A robot's 0.9 kg tablet head stands in a ball bearing, and a servo below only turns it. Your part links servo, bearing and head. Height over the chest is precious.

Heights count up from the face of the servo's horn. The horn is 22 mm across and 5 mm thick, with eight M2 threads on a 16 mm circle and a centre screw that must stay reachable. The servo's case begins at -5.5.

The bearing is 30 x 37 x 4 mm and lies from -4 to 0, around the horn. Its inner ring is 32.2 mm across. The lip that holds its outer ring leaves a 35 mm opening below. A collar, 2.5 mm high, sits on the inner ring; the head's frame rests on it at +2.5, and four M2 screws run from the frame down into every second thread of the horn.

The head leans back as far as 73 mm from the axis, 0.63 N m. The servo stalls at 2.5 N m. 20 a year, indoors.

A hub stacked on the horn would put the bearing above it and raise the head by at least 4 mm. So I turn a cup that goes over the horn, with the bearing around both.

The cup's bore is 22.03 mm, 0.03 mm over the horn's rim, which centres it. The journal outside is 29.99 mm, so the inner ring slides on, and the wall between is 4 mm. A flange 32 mm across and 1 mm thick carries the inner ring from below. It touches that ring alone, clears the lip by 1.5 mm, and ends 0.5 mm above the servo's case.

The web over the horn is 2.45 mm thick, 0.05 mm lower than the collar. A web level with the collar would not surely clamp the ring: a bearing of normal class may be up to 0.12 mm narrower than 4 mm, and the frame then rests on the web while the ring stays loose. For a narrower bearing the web is faced down further, by 0.12 mm at most, until the collar stands 0.02 to 0.05 mm above it. Hub and bearing then stay a pair. The frame's screws then press collar, ring and flange together and the hub onto the horn, and the head's 0.63 N m goes into the bearing. At stall each screw takes 2.5 N m / (4 x 8 mm) = 78 N.

6061 bar suits these loads. The journal is turned first, and the cup is bored in soft jaws on it, so both run true. A 9 mm hole leaves the centre screw free.

The part in FreeCAD (millimetres):

```python
"""Neck hub."""

import math
import FreeCAD as App
import Part
from FreeCAD import Vector

PANEL = 1.5
CLOSE = {2: 2.2, 2.5: 2.7}  # where the screws also centre the piece
EDGE = 0.3  # lead-in chamfers
SLIDE_FIT, PILOT_FIT = 0.01, 0.03  # play of inner rings, which slide on their stubs, hubs and spindles (g6), and of pilots in reamed holes

SMALL_HORN = 22
SMALL_CIRCLE = 16  # the horn's bolt circle

MOUNT_GAP = 1  # under the neck's frame
NECK_BEARING, NECK_LIP, NECK_BORE = (30, 37, 4), 1, 9  # 6706; the lip of the retainer and the flange of the hub; the way to the horn's centre screw
NECK_WEB = MOUNT_GAP + PANEL  # the collar over the inner ring
WEB_SINK = 0.05  # the hub's web ends this far below the collar, so that the frame clamps the ring; faced further to suit a narrower bearing


def bolt_circle(d, count=4):
    return [(d / 2 * math.cos(a), d / 2 * math.sin(a)) for a in (math.radians(45 + 360 * k / count) for k in range(count))]


def holes(points, d, depth):
    return [Part.makeCylinder(d / 2, depth, Vector(x, y, 0)) for x, y in points]


def turned(profile):
    points = [Vector(x, 0, z) for x, z in profile]
    face = Part.Face(Part.makePolygon(points + points[:1]))
    return face.revolve(Vector(0, 0, 0), Vector(0, 0, 1), 360)


NECK_RETAINER_T = NECK_BEARING[2] + NECK_LIP


def neck_hub_profile():
    """A cup that is piloted on the horn's rim; z = 0 lies on the horn's face, level with the top of the bearing."""
    cup, r, rim, low = (SMALL_HORN + PILOT_FIT) / 2, (NECK_BEARING[0] - SLIDE_FIT) / 2, NECK_BEARING[0] / 2 + 1, -NECK_RETAINER_T
    top = NECK_WEB - WEB_SINK
    return [(NECK_BORE / 2, 0), (cup, 0), (cup, low + EDGE), (cup + EDGE, low), (rim, low), (rim, -NECK_BEARING[2]), (r, -NECK_BEARING[2]),
            (r, top - EDGE), (r - EDGE, top), (NECK_BORE / 2, top)]


hub = turned(neck_hub_profile())
result = hub.cut(holes(bolt_circle(SMALL_CIRCLE), CLOSE[2], NECK_WEB))
Part.show(result)
```
